Gearbox of a small cleaning robot, middle shaft. The part takes the torque of a worm wheel that sits on it and passes it to the output gear. Each robot has two gearboxes, which makes 100,000 a year.

It turns on a fixed steel pin of 3 mm diameter. Taking its lower face as zero, the output gear fills heights 0.5 to 7.5. That gear has 61 teeth of module 0.8, 20° pressure angle, profile shift -0.35, and is glass-filled nylon; its axis is 28.8 mm away. The reduction is 5.5 to 1.

The acetal worm wheel occupies heights 8.4 to 14 and must neither slip nor sink. Fixed bosses stand at -0.2 and 14.4.

Torque is 0.4 N m at peak in both directions, and the tooth force 82 N. Speed is 183 rpm, in grease.

A reduction of 5.5 against 61 teeth gives 11 teeth. That few would be undercut at standard proportions: the limit is a shift of (17 - 11) / 17 = 0.35. I shift by +0.35, which also cancels the gear's -0.35 and keeps the centre distance at 28.8 mm.

Free-cutting brass suits both the bar lathe and the hob, and runs well on a steel pin. The blank is turned and reamed to 3.03 mm, then hobbed on that bore so that teeth and bore run true. The bore is 14 mm long, so the tooth load of 87 N presses with 87 / (3 x 14) = 2 MPa on average.

The teeth run the full length. Over the upper 5.6 mm they are turned down from 11 to 10 mm diameter. This makes a spline that keys the worm wheel, and a shoulder at 8.4 mm on which it seats, without a second cutter or a key. Chamfers at both ends help it into mesh and the wheel onto the spline.

CAD program (CadQuery, mm):

```python
"""Pinion. Runs on the gear pin. At its upper end the teeth are turned down to a spline and a shoulder for the worm wheel."""

import math
import cadquery as cq

SPUR_M = 0.8
PINION_TEETH = 11
SHIFT = 0.35
BACKLASH = 0.08                 # off each tooth
PINION_L = 14
PINION_R = SPUR_M * (PINION_TEETH / 2 + 1 + SHIFT)
WORM_WHEEL_W = 5.6
SPLINE_R = 5
PIN_D = 3
PIN_FREE = PIN_D + 0.03


def polar(r, angle):
    return r * math.cos(math.radians(angle)), r * math.sin(math.radians(angle))


def gear_outline(m, teeth, shift=0.0, backlash=BACKLASH):
    """Involute teeth of 20 degrees, one of them on +X."""
    pitch, pressure = m * teeth / 2, math.radians(20)
    base, root, tip = pitch * math.cos(pressure), pitch + m * (shift - 1.25), pitch + m * (shift + 1)
    thick = m * (math.pi / 2 + 2 * shift * math.tan(pressure)) - backlash
    middle = (base + tip) / 2

    def involute(a):
        return math.tan(a) - a

    def spot(k, r, side):
        half = thick / 2 / pitch + involute(pressure) - involute(math.acos(min(base / r, 1)))
        return polar(r, 360 * k / teeth + side * math.degrees(half))

    gear = cq.Workplane("XY").moveTo(*spot(-1, root, 1))
    for k in range(teeth):
        gear = (
            gear.lineTo(*spot(k, root, -1))
            .lineTo(*spot(k, base, -1))
            .threePointArc(spot(k, middle, -1), spot(k, tip, -1))
            .lineTo(*spot(k, tip, 1))
            .threePointArc(spot(k, middle, 1), spot(k, base, 1))
            .lineTo(*spot(k, root, 1))
        )
    return gear.close()


bore, edge, shoulder = PIN_FREE / 2, 0.4, PINION_L - WORM_WHEEL_W

turned = (
    cq.Workplane("XZ")
    .polyline([
        (bore, 0),
        (PINION_R - edge, 0),
        (PINION_R + edge, 2 * edge),
        (PINION_R + edge, shoulder),
        (SPLINE_R, shoulder),
        (SPLINE_R, PINION_L - edge),
        (SPLINE_R - edge, PINION_L),
        (bore + 0.3, PINION_L),
        (bore, PINION_L - 0.3),
    ])
    .close()
    .revolve(360, (0, 0, 0), (0, 1, 0))
)

pinion = gear_outline(SPUR_M, PINION_TEETH, shift=SHIFT).extrude(PINION_L).intersect(turned)

result = pinion
```
